Design the link between shoulder and elbow of a table-top robot; 400 a year. Heights are from the shoulder reducer's top face.

- Shoulder reducer, below: 142 mm pilot, twelve M5 on 132 mm. Inside 114 mm its top is sunk 2.4 mm, which leaves room for the cap's screw heads.
- Elbow axis: 425 mm away. Its reducer stands on the link at 44 mm: 84 mm pilot, twelve M4 on 76 mm, screwed from below. Screw heads turn 2 mm under its face, inside 36 mm and again between 95 and 109 mm across, under its 110 mm outer ring, which turns too.
- Both joints: a 112 x 1.5 mm cap, four M3 on 103 mm. Elbow: an M10 x 1 grease plug on the axis.
- Stop pieces: under the shoulder, toward the elbow, 18 mm wide over 26° at radius 81.5 mm, two M8 12° apart, 24 kN; on the elbow, toward the shoulder, from radius 57 to 78 mm, its ends parallel to the legs of a 56° angle at the axis and 17 mm inside them, one M8 at 67.5 mm, 22 kN.
- A 6 mm key sets zero at each joint.

The base's stop block ends at -5 mm; the outer arm swings over at 60 mm, but its own stop piece at 53 mm, from radius 57 to 76 mm round the elbow. Tilt: 243 N m at the shoulder, 98 N m at the elbow, also as twist.

The elbow's 98 N m can come as pure twist, so the link is a closed box. In the waist it is 114 mm wide and 48 mm deep, with 6 mm top and bottom. That section's modulus is about 27,400 mm³, so 243 N m gives 9 MPa. Stiffness, not strength, sets the walls.

A hollow shape at 400 a year suits sand casting in A356, heat treated, with the joint faces milled. The core is held and cleared through a 92 mm opening at each joint, which the caps then close.

The outline widens to 180 mm round the shoulder reducer. Its face drops 12 mm below the beam, and a well in the elbow's top lets that joint's reducer sink in. A chamber 65 mm across and 6 mm deep clears the screw heads that turn inside 36 mm, and holds grease; a groove 3 mm deep round the pilot clears those under the outer ring.

Both stop pieces lie in pockets 6 mm deep, so that the casting's walls take the blow and the screws mainly clamp. A slot at each joint takes the setting key.

The part in FreeCAD (millimetres):

```python
"""Inner arm. The origin is on the shoulder axis at the beam's underside, 9 mm above the shoulder reducer's top face; the elbow lies toward -x."""

import math
import FreeCAD as App
import Part
from FreeCAD import Vector

INNER_LINK = 425
ELBOW_RANGE = 140
ELBOW_OVERRUN = 0.5
SETTING_SLOT, SETTING_DEPTH = 6, 5  # a flat key lies in a slot of both links when shoulder or elbow stands at 0
DRAFT, POCKET_DRAFT = 1, 1.5
STOCK, CAST_FILLET = 2, 3  # on cast faces that are machined; in cast corners
LEAD_IN = 0.5
EDGE_BREAK = 0.5  # of the castings' milled edges that a hand meets
PITCH = {3: 0.5, 4: 0.7, 5: 0.8, 6: 1.0, 8: 1.25, 25: 1.5}
CLEAR = {3: 3.4, 4: 4.5, 5: 5.5, 6: 6.6, 8: 9}
SIZE_32 = dict(outer=142, outer_pcd=132)
SIZE_25 = dict(pilot=84, inner_pcd=76)
RING_SCREWS = 12
BEAM_H = 48
BEAM_HALF = 57
BEAM_EDGE = 3
SHOULDER_R, SHOULDER_DROP, FLARE_ANGLE = 90, 12, 17
ELBOW_R, ELBOW_DROP, ELBOW_DROP_DRAFT, ELBOW_TOP, ELBOW_STEP_R, ELBOW_BLEND = 71.5, 3, 15, 43, 77.5, 12
BEAM_WALL, ELBOW_ROOM_R, ELBOW_FLOOR_R, ELBOW_FLOOR_Z = 6, 64, 86, 24
REGISTER, REGISTER_D = 3, SIZE_32["outer"] + 0.05  # the shoulder reducer's pilot in the arm
ELBOW_SEAT_Z, ELBOW_WELL, ELBOW_RIM, ELBOW_SPOT, GREASE_ROOM = 35, 113, (3, 1.5, 3), 89, (65, 6)
CAP_SEAT = 113
CAP_T = 1.5
CAP_PCD = 103
CAP_THREAD = 6
CAP_OPENING = 92
ELBOW_CAP_SINK = 4
GREASE_PORT = 10
PORT_BOSS = (18, 3)
# contact, the striker's angle and its screws' pitch in degrees; the buffer's length
SHOULDER_STOP = dict(radius=81.5, width=18, angle=26, screw=8, pitch=12)
ELBOW_STOP = dict(contact=ELBOW_RANGE + ELBOW_OVERRUN, radius=66.5, width=19, angle=23, buffer=17)
STOP_SUNK = 6
STOP_CORNER = 2
STOP_PLAY = 0.05
STOP_LIP = 2
ELBOW_BLOCK_SCREW, ELBOW_BLOCK_AT = 8, (ELBOW_STOP["radius"] + STOP_LIP / 2, 0)
SHOULDER_SETTING_R, ELBOW_SETTING_R = 78, 60  # where the setting slots begin
ORIGIN, UP = Vector(0, 0, 0), Vector(0, 0, 1)
TO_ELBOW = Vector(-INNER_LINK, 0, 0)


def tan(degrees):
    return math.tan(math.radians(degrees))


def polar(radius, degrees):
    return radius * math.cos(math.radians(degrees)), radius * math.sin(math.radians(degrees))


def circle_of(pcd, count, start=0):
    return [polar(pcd / 2, start + 360 * k / count) for k in range(count)]


def shifted(points, x, y=0):
    return [(px + x, py + y) for px, py in points]


def line(a, b):
    return Part.LineSegment(a, b).toShape()


def arc(a, b, c):
    return Part.Arc(a, b, c).toShape()


def turned(*corners):
    """Solid of revolution about z, from corners (radius, z)."""
    points = [Vector(r, 0, z) for r, z in corners]
    return Part.Face(Part.makePolygon(points + points[:1])).revolve(ORIGIN, UP, 360)


def discs(d, z0, z1, at=((0, 0),)):
    return [Part.makeCylinder(d / 2, z1 - z0, Vector(x, y, z0)) for x, y in at]


def drill_depth(d, thread):
    return thread + 2 * PITCH[d]


def tapped_from_below(points, z, d, thread):
    """Blind tapped holes: the thread, then the tap drill's run-out and point."""
    core, core_depth = d - PITCH[d], drill_depth(d, thread)
    hole = turned((0, 0), (d / 2, 0), (d / 2, thread), (core / 2, thread), (core / 2, core_depth), (0, core_depth + 0.3 * core))
    return [hole.translated(Vector(x, y, z)) for x, y in points]


def edges_at(shape, z):
    return [e for e in shape.Edges if abs(e.BoundBox.ZMin - z) < 1e-4 and abs(e.BoundBox.ZMax - z) < 1e-4]


def sector(inner, outer, angle, back, z, height, radius):
    """Part of a ring, about +x. Its ends are parallel to the angle's legs, and lie so far back from them."""
    near, far = [[Vector(*polar(r, side * (angle / 2 - math.degrees(math.asin(back / r)))), z) for side in (-1, 1)] for r in (inner, outer)]
    outline = Part.Wire([
        arc(near[0], Vector(inner, 0, z), near[1]),
        line(near[1], far[1]),
        arc(far[1], Vector(outer, 0, z), far[0]),
        line(far[0], near[0]),
    ])
    block = Part.Face(outline).extrude(Vector(0, 0, height))
    return block.makeFillet(radius, [e for e in block.Edges if e.BoundBox.ZLength > height / 2])


def stop_lean(stop):
    """Where the striker, which lies on -x at 0, meets a buffer: the angle of its face to +x."""
    return 180 - stop["contact"] - stop["angle"] / 2


def stop_screws(stop, middle=0):
    return [polar(stop["radius"], middle + side * stop["pitch"] / 2) for side in (-1, 1)]


def setting_slot(radius, z, x=0):
    """Round at its inner end; the outer end lies outside the part."""
    half, end = SETTING_SLOT / 2, radius + 4 * SETTING_SLOT
    left, right = Vector(x - half, radius + half, z), Vector(x + half, radius + half, z)
    far_left, far_right = Vector(x - half, end, z), Vector(x + half, end, z)
    outline = Part.Wire([arc(left, Vector(x, radius, z), right), line(right, far_right), line(far_right, far_left), line(far_left, left)])
    return Part.Face(outline).extrude(Vector(0, 0, SETTING_DEPTH))


CAP_SCREWS = circle_of(CAP_PCD, 4, 45)


def beam_solid(section, elbow=True):
    """Teardrop round the shoulder, a straight waist, and the elbow's round end.
    The section of its wall, drawn in the XZ plane at the shoulder, is led all round; without elbow, the waist just ends in a half circle."""
    flare_x, flare_y = polar(SHOULDER_R, 90 + FLARE_ANGLE)
    run = (flare_y - BEAM_HALF) / tan(FLARE_ANGLE / 2)
    waist_x = flare_x - run
    flare_centre_y = BEAM_HALF + run / math.sin(math.radians(FLARE_ANGLE))
    blend_x, blend_y, bend = -INNER_LINK, BEAM_HALF + ELBOW_BLEND, 0
    if elbow:
        reach = math.sqrt((ELBOW_R + ELBOW_BLEND) ** 2 - blend_y ** 2)
        blend_x += reach
        bend = math.degrees(math.atan2(reach, blend_y))
    waist = Vector(blend_x - waist_x, 0, 0)

    # centre and angle of each turn, or the way straight on
    steps = [(Vector(0, 0, 0), 180 + 2 * FLARE_ANGLE), (Vector(waist_x, flare_centre_y, 0), -FLARE_ANGLE), (waist, None)]
    if elbow:
        steps.append((Vector(blend_x, blend_y, 0), -bend))
    steps.append((TO_ELBOW, 180 + 2 * bend))
    if elbow:
        steps.append((Vector(blend_x, -blend_y, 0), -bend))
    steps += [(waist * -1, None), (Vector(waist_x, -flare_centre_y, 0), -FLARE_ANGLE)]

    heights = [v.Z for v in section.Vertexes]
    section = section.rotated(ORIGIN, UP, -90 - FLARE_ANGLE)
    faces = []
    for place, angle in steps:
        if angle is None:
            faces += section.extrude(place).Faces
            section = section.translated(place)
        else:
            faces += section.revolve(place, Vector(0, 0, math.copysign(1, angle)), abs(angle)).Faces
            section = section.rotated(place, UP, angle)
    caps = []
    for z in (min(heights), max(heights)):
        edges = [e for face in faces for e in edges_at(face, z)]
        caps.append(Part.Face(Part.Wire(Part.sortEdges(edges)[0])))
    return Part.makeSolid(Part.makeShell(faces + caps))


SHOULDER_FACE_R = SHOULDER_R - SHOULDER_DROP * tan(POCKET_DRAFT)


def inner_arm_skin():
    """The casting's outside; it parts at z = 0."""
    out, rise = polar(BEAM_EDGE, DRAFT)
    centre_z = BEAM_H - BEAM_EDGE
    touch = Vector(SHOULDER_R - (centre_z + rise) * tan(DRAFT), 0, centre_z + rise)
    centre_r = touch.x - out
    out, rise = polar(BEAM_EDGE, (90 + DRAFT) / 2)
    section = Part.Wire([
        line(Vector(SHOULDER_R, 0, 0), touch),
        arc(touch, Vector(centre_r + out, 0, centre_z + rise), Vector(centre_r, 0, BEAM_H)),
    ])
    shoulder = Part.makeCone(SHOULDER_FACE_R, SHOULDER_R, SHOULDER_DROP, Vector(0, 0, -SHOULDER_DROP))
    elbow_drop = Part.makeCone(ELBOW_R - ELBOW_DROP * tan(ELBOW_DROP_DRAFT), ELBOW_R, ELBOW_DROP, Vector(-INNER_LINK, 0, -ELBOW_DROP))
    return beam_solid(section).fuse(shoulder).fuse(elbow_drop).removeSplitter()


def inner_arm_room():
    """The core of the box section: it runs out through both joint openings."""
    r, low, high = SHOULDER_R - BEAM_WALL - 0.5, BEAM_WALL, BEAM_H - BEAM_WALL
    mid = CAST_FILLET * (1 - math.sqrt(0.5))
    section = Part.Wire([
        arc(Vector(r - CAST_FILLET, 0, low), Vector(r - mid, 0, low + mid), Vector(r, 0, low + CAST_FILLET)),
        line(Vector(r, 0, low + CAST_FILLET), Vector(r, 0, high - CAST_FILLET)),
        arc(Vector(r, 0, high - CAST_FILLET), Vector(r - mid, 0, high - mid), Vector(r - CAST_FILLET, 0, high)),
    ])
    room = beam_solid(section, elbow=False)
    room = room.cut(discs(2 * ELBOW_FLOOR_R, ELBOW_FLOOR_Z - STOCK, BEAM_H, elbow))  # the floor that carries the elbow and its stop
    room = room.fuse(discs(2 * ELBOW_ROOM_R, BEAM_WALL, ELBOW_FLOOR_Z - STOCK, elbow)).removeSplitter()
    return room.fuse(discs(CAP_OPENING, -SHOULDER_DROP - STOCK, BEAM_WALL + 1, [(0, 0), (-INNER_LINK, 0)])).removeSplitter()


PORT_TOP = ELBOW_SEAT_Z - GREASE_ROOM[1] + PORT_BOSS[1]


def elbow_stop_pocket():
    """Its ends face the striker squarely, a buffer's length away."""
    stop = ELBOW_STOP
    return sector(ELBOW_WELL / 2 - 2 * STOP_CORNER, stop["radius"] + stop["width"] / 2 + STOP_LIP + STOP_PLAY, 2 * stop_lean(stop),
                  stop["buffer"] - STOP_PLAY, ELBOW_TOP - STOP_SUNK, BEAM_H, STOP_CORNER + STOP_PLAY).translated(TO_ELBOW)


def shoulder_striker_pocket():
    stop = SHOULDER_STOP
    return sector(stop["radius"] - stop["width"] / 2 - STOP_PLAY, SHOULDER_R + 2 * STOP_CORNER, stop["angle"],
                  -STOP_PLAY, -SHOULDER_DROP, STOP_SUNK, STOP_CORNER + STOP_PLAY).rotated(ORIGIN, UP, 180)


seat, elbow = REGISTER - SHOULDER_DROP, [(-INNER_LINK, 0)]
pilot, well, (width, height, depth) = SIZE_25["pilot"] / 2, ELBOW_WELL / 2, ELBOW_RIM

arm = inner_arm_skin().cut(inner_arm_room())
arm = arm.cut(turned((SHOULDER_FACE_R - EDGE_BREAK, -SHOULDER_DROP), (SHOULDER_FACE_R + EDGE_BREAK, -SHOULDER_DROP),
                     (SHOULDER_FACE_R + EDGE_BREAK, 2 * EDGE_BREAK - SHOULDER_DROP)))

# shoulder: pilot for the outer ring, seat of the cap
arm = arm.cut(turned((0, -SHOULDER_DROP), (REGISTER_D / 2 + LEAD_IN, -SHOULDER_DROP), (REGISTER_D / 2, LEAD_IN - SHOULDER_DROP), (REGISTER_D / 2, seat),
                     (CAP_SEAT / 2, seat), (CAP_SEAT / 2, seat + CAP_T), (0, seat + CAP_T)))
arm = arm.cut(discs(5, seat, BEAM_WALL, circle_of(SIZE_32["outer_pcd"], RING_SCREWS, 180 / RING_SCREWS)))
arm = arm.cut(tapped_from_below(CAP_SCREWS, seat + CAP_T, 3, CAP_THREAD))
arm = arm.cut(shoulder_striker_pocket())
arm = arm.cut(discs(SHOULDER_STOP["screw"], -SHOULDER_DROP, BEAM_WALL, stop_screws(SHOULDER_STOP, 180)))
arm = arm.cut(setting_slot(SHOULDER_SETTING_R, -SHOULDER_DROP))

# elbow: the low top, and in it the well, a groove for screw heads, the pilot and the grease room
arm = arm.cut(turned((0, ELBOW_SEAT_Z - GREASE_ROOM[1]), (GREASE_ROOM[0] / 2, ELBOW_SEAT_Z - GREASE_ROOM[1]), (GREASE_ROOM[0] / 2, ELBOW_SEAT_Z), (pilot, ELBOW_SEAT_Z),
                     (pilot, ELBOW_SEAT_Z + height - LEAD_IN), (pilot + LEAD_IN, ELBOW_SEAT_Z + height), (pilot + width, ELBOW_SEAT_Z + height),
                     (pilot + width, ELBOW_SEAT_Z - depth), (well, ELBOW_SEAT_Z - depth), (well, ELBOW_TOP),
                     (ELBOW_STEP_R, ELBOW_TOP), (ELBOW_STEP_R, BEAM_H - EDGE_BREAK), (ELBOW_STEP_R + EDGE_BREAK, BEAM_H), (0, BEAM_H)).translated(TO_ELBOW))
arm = arm.removeSplitter()
arm = arm.makeChamfer(EDGE_BREAK, [min(edges_at(arm, ELBOW_TOP), key=lambda e: e.BoundBox.XMin)])
arm = arm.cut(discs(ELBOW_SPOT, BEAM_WALL, ELBOW_FLOOR_Z, elbow))
arm = arm.fuse(discs(PORT_BOSS[0], ELBOW_FLOOR_Z, PORT_TOP, elbow)).removeSplitter()
arm = arm.cut(discs(GREASE_PORT, ELBOW_FLOOR_Z, PORT_TOP, elbow))
arm = arm.cut(discs(CLEAR[4], BEAM_WALL, ELBOW_SEAT_Z, shifted(circle_of(SIZE_25["inner_pcd"], RING_SCREWS), -INNER_LINK)))
arm = arm.cut(discs(CAP_SEAT, -ELBOW_DROP, ELBOW_CAP_SINK - ELBOW_DROP, elbow)).removeSplitter()
arm = arm.makeChamfer(EDGE_BREAK, edges_at(arm, -ELBOW_DROP))
arm = arm.cut(discs(3, 0, BEAM_WALL, shifted(CAP_SCREWS, -INNER_LINK)))

# pocket of the stop block, open toward the well, and the setting slot
arm = arm.cut(elbow_stop_pocket())
arm = arm.cut(discs(ELBOW_BLOCK_SCREW, ELBOW_FLOOR_Z - STOCK, ELBOW_TOP, shifted([ELBOW_BLOCK_AT], -INNER_LINK)))
arm = arm.cut(setting_slot(ELBOW_SETTING_R, ELBOW_TOP - SETTING_DEPTH, -INNER_LINK))

result = arm.removeSplitter()
Part.show(result)
```
